Guests see this part first: the chest of a human-shaped serving robot, from waist to collar. Heights are from the floor and depths from the shoulder line. The skirt ends at 770 mm, where it is 254 mm wide and reaches 100 mm forward. A 96 mm round neck rises through the collar, and a matching back shell ends 2 mm behind the shoulder line; ribs bonded inside the seam bridge the gap and keep the two flush. A 25 mm square beam comes out at each side at 1,068 mm, with a 3.5 mm cable above it at 1,105 mm. Caps that start 169 mm from the middle cover both. Inside, a steel mast reaches 58 mm forward and holds the shell through bonded blocks. It gets only touches and wiping; 200 a year.

A large, light, curved skin at 200 a year suits vacuum forming in ABS in a single cavity tool, which shapes the outer face. An injection mould of this size would cost too much per piece. The mean wall is 3 mm; it will vary, so nothing relies on its exact thickness.

The half shell carries 2.5 degrees of draft toward the shoulder line, so it lifts out of the tool. It swells from the waist to a chest 336 mm wide and 128 mm deep, which stays 1 mm inside each cap's edge.

The router trims waist, seam and collar. At each shoulder it cuts a notch 15 mm deep from the seam and about 60 mm high, which passes both beam and cable and hides under the cap. The collar has a V, 100 mm wide and about 25 mm deep with a rounded tip, which shows the neck.

CAD program (build123d, mm):

```python
"""Torso front."""

import functools
import math
from bisect import bisect
from itertools import accumulate
from build123d import *

def pair(x, y):
    return [(x, y), (-x, y)]


WALL = 3
SEAM = 0.09  # this shell ends this far in front of the shoulder line
SHADOW_GAP = 2  # the back shell ends this far behind the shoulder line
DRAFT = 2.5
OVERRUN = 8  # the lofts run on past the parting
WAIST_Z = 770
COLLAR_Z = 1192
WAIST_ROW = (127, 100, 98, 2.6)
TORSO_ROWS = [(750, *WAIST_ROW), (800, *WAIST_ROW), (850, 129, 103, 98, 2.6), (900, 135, 111, 98, 2.7), (950, 145, 122, 98, 2.8),
              (990, 156, 128, 99, 2.9), (1025, 165, 125, 99, 3.0), (1070, 168, 110, 96, 3.2), (1105, 167, 93, 89, 3.2), (1123, 161, 82, 84, 3.0),
              (1140, 144, 72, 76, 2.7), (1154, 120, 64, 68, 2.4), (1171, 81, 57, 60, 2.1), (1182, 63, 55, 55, 2.0), (1192, 56, 54, 54, 2.0),
              (1210, 52, 52, 52, 2.0)]
TORSO_SECTIONS = 40
COLLAR_V = (100, 26, 6)  # width, depth and tip radius of the neckline
NOTCH_D, NOTCH_X, NOTCH_RISE, NOTCH_DEPTH = 40, 177, 26, 15  # way for the shoulder beam and the tray's lead, under the caps
PAD_SIZE, PAD_Y, PAD_Z = (164, 280, 18), 106, 948
SHOULDER_Z = 1068


def even(rows, count):
    """Rows at even steps, on curves that pass through the given ones and never overshoot them."""
    steps = [math.hypot(b[0] - a[0], max(abs(v - u) for u, v in zip(a[1:4], b[1:4]))) for a, b in zip(rows, rows[1:])]
    rates = [[(v - u) / h for u, v in zip(a, b)] for a, b, h in zip(rows, rows[1:], steps)]
    slopes = [rates[0], *([2 * p * q / (p + q) if p * q > 0 else 0 for p, q in zip(a, b)] for a, b in zip(rates, rates[1:])), rates[-1]]
    out = []
    for i in range(count):
        s, k = i * sum(steps) / (count - 1), 0
        while k < len(steps) - 1 and s > steps[k]:
            s, k = s - steps[k], k + 1
        t, h = s / steps[k], steps[k]
        out.append([(1 + 2 * t) * (1 - t) ** 2 * a + t * (1 - t) ** 2 * h * p + t * t * (3 - 2 * t) * b + t * t * (t - 1) * h * q
                    for a, b, p, q in zip(rows[k], rows[k + 1], slopes[k], slopes[k + 1])])
    return out


def outline(row, side, count=24):
    """Evenly spaced points of a level outline: the front (-1) or back (1) half with its draft and overrun, or all round (0)."""
    z, half, front, back, n = row
    bulge = lambda v: math.copysign(abs(round(v, 12)) ** (2 / n), v)
    if side:
        depth, lean = (back if side > 0 else front), math.tan(math.radians(DRAFT))
        arch = [(bulge(math.cos(k * math.pi / 400)), bulge(math.sin(k * math.pi / 400))) for k in range(401)]
        foot = Vector(side * (half + lean * OVERRUN), -side * OVERRUN, z)
        fine = [foot, *(Vector(side * u * (half - lean * depth * v), side * depth * v, z) for u, v in arch), Vector(-foot.X, foot.Y, z)]
    else:
        ring = [(bulge(-math.sin(k * math.pi / 400)), bulge(math.cos(k * math.pi / 400))) for k in range(801)]
        fine = [Vector(half * u, (back if v > 0 else front) * v, z) for u, v in ring]
    run = [0, *accumulate((b - a).length for a, b in zip(fine, fine[1:]))]
    spots = [(min(bisect(run, s := run[-1] * k / count), len(run) - 1) - 1, s) for k in range(count + bool(side))]
    return [fine[i] + (fine[i + 1] - fine[i]) * ((s - run[i]) / (run[i + 1] - run[i])) for i, s in spots]


def rib(points, ups, side, wall, level=None):
    """A closed wire through the points, moved inward by wall, square to the skin; ups is the way the skin rises at each."""
    last = len(points) - 1
    along = [points[min(k + 1, last)] - points[max(k - 1, 0)] if side else points[(k + 1) % len(points)] - points[k - 1] for k in range(last + 1)]
    moved = [p - way.cross(up).normalized() * wall for p, way, up in zip(points, along, ups)]
    moved = [Vector(q.X, p.Y if side and k in (0, last) else q.Y, q.Z if level is None else level) for k, (p, q) in enumerate(zip(points, moved))]
    if side:
        return Wire([Edge.make_spline(moved, parameters=list(range(last + 1))), Edge.make_line(moved[-1], moved[0])])
    return Wire([Edge.make_spline(moved, periodic=True, parameters=list(range(last + 2)))])


def body(rows, side=0, wall=0.0, count=32, around=24):
    """A smooth upright solid through rows, or with wall the room inside it. A body that goes all round is closed at the top."""
    net = [outline(row, side, around) for row in even(rows, count)]
    levels = {0: rows[0][0], count - 1: rows[-1][0] - (0 if side else wall)}
    return Solid.make_loft([rib(points, [b - a for a, b in zip(net[max(i - 1, 0)], net[min(i + 1, count - 1)])], side, wall, levels.get(i))
                            for i, points in enumerate(net)])


def trim_box(z0, z1, side=0, seam=SEAM):
    """What stays of a shell: between two heights, and on one side of the seam."""
    return Solid.make_box(800, 400 if side else 800, z1 - z0, Plane((-400, {1: seam, -1: -400 - seam, 0: -400}[side], z0)))


def facing_back(y):
    """A sketch plane across the robot at depth y, with x and z as its axes; it extrudes toward the front."""
    return Plane.XZ.offset(-y)


def rounded_pad(plane, size, depth, taper, edge):
    """A drafted block whose top, of size (width, height, corner radius), lies on the plane, with a rounded edge."""
    with BuildPart() as pad:
        for level in (0, -depth):
            grow = -level * math.tan(math.radians(taper))
            with BuildSketch(plane.offset(level)):
                RectangleRounded(size[0] + 2 * grow, size[1] + 2 * grow, size[2] + grow)
        loft(ruled=True)
        fillet(pad.faces().sort_by(Axis(plane.origin, plane.z_dir))[-1].edges(), edge)
    return pad.part


def grown(size, by):
    return (size[0] + 2 * by, size[1] + 2 * by, size[2] + by)


@functools.cache
def torso_body(side, wall=0):
    with BuildPart() as torso:
        add(body(TORSO_ROWS, side, wall, TORSO_SECTIONS))
        if side > 0:  # flat pad for the screen and the buttons
            face = Plane((0, PAD_Y - wall, PAD_Z), x_dir=(-1, 0, 0), z_dir=(0, 1, 0))
            add(rounded_pad(face, grown(PAD_SIZE, -0.75 * wall), 44 - wall, 16, 8 - wall))
            fillet([edge for face in torso.faces() for wire in face.inner_wires() for edge in wire.edges()], 2 + wall)
    return torso.part


def torso_half(side):
    with BuildPart() as half:
        add(torso_body(side))
        add(trim_box(WAIST_Z + 0.5, COLLAR_Z, side, SHADOW_GAP if side > 0 else SEAM), mode=Mode.INTERSECT)
        add(torso_body(side, WALL), mode=Mode.SUBTRACT)
        with BuildSketch(facing_back(0)):
            with Locations(*pair(NOTCH_X, SHOULDER_Z + NOTCH_RISE / 2)):
                SlotCenterToCenter(NOTCH_RISE, NOTCH_D, rotation=90)
        extrude(amount=NOTCH_DEPTH, both=True, mode=Mode.SUBTRACT)
    return half.part


def neckline():
    """The V of the collar, seen from the front."""
    width, depth, tip = COLLAR_V
    with BuildSketch() as vee:
        Polygon((0, COLLAR_Z - depth), (1.5 * width, COLLAR_Z + 2 * depth), (-1.5 * width, COLLAR_Z + 2 * depth), align=None)
        fillet(vee.vertices().sort_by(Axis.Y)[0], tip)
    return vee.sketch


with BuildPart() as front:
    add(torso_half(-1))
    extrude(facing_back(1) * neckline(), amount=100, dir=(0, -1, 0), mode=Mode.SUBTRACT)

result = front.part
```
